This part houses two opposed pistons that turn a valve through a pinion. Sizes are in mm from where the cylinder's axis crosses the upright pinion's.
- Pistons: 63 bore. Their outer faces travel between 38.8 and 62.4 on each side. Air at up to 8 bar feeds either the middle or both ends.
- Caps close both ends.
- Pinion: seals in a 32 bore below and an 18 bore above; a 25 bush, 8 long, from 33.1 up. Its stop cam sweeps 43 diameter from 20 to 32.
- Two M6 stop screws, 28.5 up and 10.5 either side of the pinion, end 16.5 before its axis. Each takes 6.4 kN.
- Valve at -43: ISO 5211 F05 and F07, 35 spigot 2.8 high.
- Solenoid valve: NAMUR face on the stop screws' side, ports at -15.5.
- Switch box bracket at 46: VDI/VDE 3845, 80 × 30.
- Hosed down, -10 to 50 °C.
- 6,000 a year.

Everything that runs along the cylinder can share one section, so the body is extruded in 6063-T6, sawn, bored and anodised. The section includes a 4 mm gallery that carries air to both ends, without outside pipes or a long drilling.

At 126 mm long, the body keeps the pistons inside the bore even at 62.4 mm. The side walls are 4.5 mm at their thinnest; 8 bar puts only 0.8 × 31.5 / 4.5 = 5.6 MPa in them. That is too thin for ports, so the NAMUR pad stands 11 mm further out and gives the G1/4 threads their 12.5 mm.

The thicker top holds a 44 mm pocket for the stop cam, and the bush seat above it. Each stop screw has some 13 mm of thread, so 6.4 kN makes 6,400 / (π × 6 × 13) = 26 MPa in shear. Cones at the bore's ends lead the piston seals in.

CAD program (CadQuery, mm):

```python
"""Actuator body."""

from math import cos, radians, sin, tan
import cadquery as cq

X, Y, Z = cq.Vector(1, 0, 0), cq.Vector(0, 1, 0), cq.Vector(0, 0, 1)
SIDES = (1, -1)


class Holes:
    def __init__(self, at, way, d, depth, pitch=0, end="point"):  # end: point (carbide drill), twist (jig drill), flat or through
        self.at, self.way, self.d, self.depth, self.pitch, self.end = at, way, d, depth, pitch, end


class Ring:
    def __init__(self, bore, outside, length):
        self.bore, self.outside, self.length = bore, outside, length


def corners(a, b):
    return [(a, b), (-a, b), (-a, -b), (a, -b)]


def polar(r, angle):
    return r * cos(radians(angle)), r * sin(radians(angle))


F05, F07 = corners(*polar(25, 45)), corners(*polar(35, 45))  # ISO 5211
TOP_PATTERN = corners(40, 15)  # VDI/VDE 3845, 80 x 30
NAMUR_X, NAMUR_Z = 12, 16  # NAMUR pad, 24 x 32
G14 = 13.16
G14_PITCH = 1.337
G14_DEPTH = 12.5
DRILL_POINT = 140
TWIST_POINT = 118
RECESS_D = 35
RECESS_DEPTH = 3
CYLINDER_D, HALF_L, HALF_W, BOTTOM, SHOULDER, TOP = 63, 63, 36, -43, 39, 46
TOP_W, PAD_Y, PAD_TOP, PAD_BOTTOM, PORT_Z = 24, -47, 7, -38.5, -15.5
SECTION = [(HALF_W, BOTTOM, 3), (HALF_W, SHOULDER, 3), (TOP_W + 1, SHOULDER, 2.5), (TOP_W, TOP, 3), (-TOP_W, TOP, 3), (-TOP_W - 1, SHOULDER, 2.5),
           (-HALF_W, SHOULDER, 3), (-HALF_W, PAD_TOP + 1, 4), (PAD_Y, PAD_TOP, 2), (PAD_Y, PAD_BOTTOM, 2), (-HALF_W, PAD_BOTTOM, 1.5), (-HALF_W, BOTTOM, 2.5)]
GALLERY, AIR_D = (-29, -21), 4  # feeds both end chambers
CAP_SCREWS = corners(26.5, 32)
LOWER_BORE = 32
UPPER_BORE = 18
STOP_X = 10.5
STOP_Z = 28.5
CAM_FLAT = 16.5
CAM_POCKET_D = 44
CAM_TOP = STOP_Z + 3.5
UPPER_BEARING, BEARING_FLANGE = Ring(22, 25, 9), Ring(22, 32, 1)  # takes the side force of the stops
ROOF = CAM_TOP + BEARING_FLANGE.length + 0.1
BEARING_SEAT = Holes([(0, 0, ROOF)], Z, UPPER_BEARING.outside, UPPER_BEARING.length - BEARING_FLANGE.length + 0.2, end="flat")
CAP_THREADS = [Holes([(s * HALF_L, y, z) for y, z in CAP_SCREWS], X * -s, 6, 18, 1) for s in SIDES]
BASE_THREADS = [Holes([(x, y, BOTTOM) for x, y in F05], Z, 6, 11, 1), Holes([(x, y, BOTTOM) for x, y in F07], Z, 8, 13, 1.25)]
TOP_THREADS = Holes([(x, y, TOP) for x, y in TOP_PATTERN], Z * -1, 5, 9.5, 0.8)
PAD_THREADS = Holes([(x, PAD_Y, PORT_Z + z) for x, z in corners(NAMUR_X, NAMUR_Z)], Y, 5, 9.5, 0.8)
PAD_PORTS = Holes([(s * NAMUR_X, PAD_Y, PORT_Z) for s in SIDES], Y, G14, G14_DEPTH, G14_PITCH, "flat")
AIR_WAYS = [Holes([(-NAMUR_X, PAD_Y, PORT_Z + 3.5)], Y, AIR_D, 20), Holes([(NAMUR_X, PAD_Y, PORT_Z - 4)], Y, AIR_D - 0.5, GALLERY[0] - PAD_Y)]
STOP_THREADS = Holes([(s * STOP_X, -HALF_W, STOP_Z) for s in SIDES], Y, 6, HALF_W - CAM_FLAT, 1, "through")
STOP_WASHER = Ring(6.4, 11, 1.6)  # ISO 7092, sunk under the nut
STOP_SINKS = Holes(STOP_THREADS.at, Y, STOP_WASHER.outside + 0.2, STOP_WASHER.length - 0.3, end="flat")
STOP_SEATS = Holes([cq.Vector(at) + Y * STOP_SINKS.depth for at in STOP_THREADS.at], Y, 8.7, 1.7, end="flat")  # the O-ring fills it, down to the thread's root


def bore(d, z, height):
    return cq.Workplane("XY", origin=(0, 0, z)).circle(d / 2).extrude(height)


def lead_in(d, height, at, way, draft=30):
    """A round pocket that narrows away from its plane."""
    return cq.Solid.makeCone(d / 2, d / 2 - height * tan(radians(draft)), height, cq.Vector(at), way)


def tap_drill(holes):
    """Diameter and depth of the drilled hole."""
    return round((holes.d - holes.pitch) * 20) / 20, holes.depth + (holes.end != "through") * 1.6 * holes.pitch


def drilled(body, *tables):
    for holes in tables:
        d, depth = tap_drill(holes)
        wall = [(holes.d / 2, 0), (holes.d / 2, holes.depth)] + [(d / 2, holes.depth), (d / 2, depth)] * (depth > holes.depth)
        point = d / 2 * tan(radians(90 - {"point": DRILL_POINT, "twist": TWIST_POINT}.get(holes.end, 180) / 2))
        drill = cq.Workplane("XZ").polyline([(0, 0), *wall, (0, depth + point)]).close().revolve(360, (0, 0), (0, 1)).val()
        for at in holes.at:
            body = body.cut(drill.moved(cq.Location(cq.Plane(cq.Vector(at), normal=holes.way))))
    return body


def rounded(points):
    """A polygon of (x, y, corner radius)."""
    outline = [p[:2] for p in points]
    shape = cq.Sketch().polygon(outline + outline[:1])
    for x, y, r in points:
        if r:
            shape = shape.reset().vertices(cq.selectors.NearestToPointSelector((x, y, 0))).fillet(r)
    return shape.reset()


section = rounded(SECTION).circle(CYLINDER_D / 2, mode="s").push([GALLERY]).circle(AIR_D / 2, mode="s").reset()
part = cq.Workplane("YZ").placeSketch(section).extrude(HALF_L, both=True)
for s in SIDES:  # lead-in for the piston seals
    part = part.cut(lead_in(CYLINDER_D + 1, 2, (s * HALF_L, 0, 0), X * -s))
part = (
    part.cut(bore(LOWER_BORE, 0, BOTTOM))
    .cut(bore(RECESS_D, BOTTOM, RECESS_DEPTH))  # ISO 5211 F05
    .cut(bore(UPPER_BORE, 0, TOP))
    .cut(bore(CAM_POCKET_D, 0, ROOF))
    .cut(lead_in(RECESS_D + 1.5, RECESS_DEPTH + 2, (0, 0, BOTTOM), Z))  # lead-ins for the pinion's seals
    .cut(lead_in(UPPER_BORE + 1, 2, (0, 0, ROOF + BEARING_SEAT.depth), Z))
)
part = drilled(part, BEARING_SEAT, *CAP_THREADS, *BASE_THREADS, TOP_THREADS, PAD_THREADS, PAD_PORTS, *AIR_WAYS, STOP_THREADS, STOP_SINKS, STOP_SEATS)

result = part
```
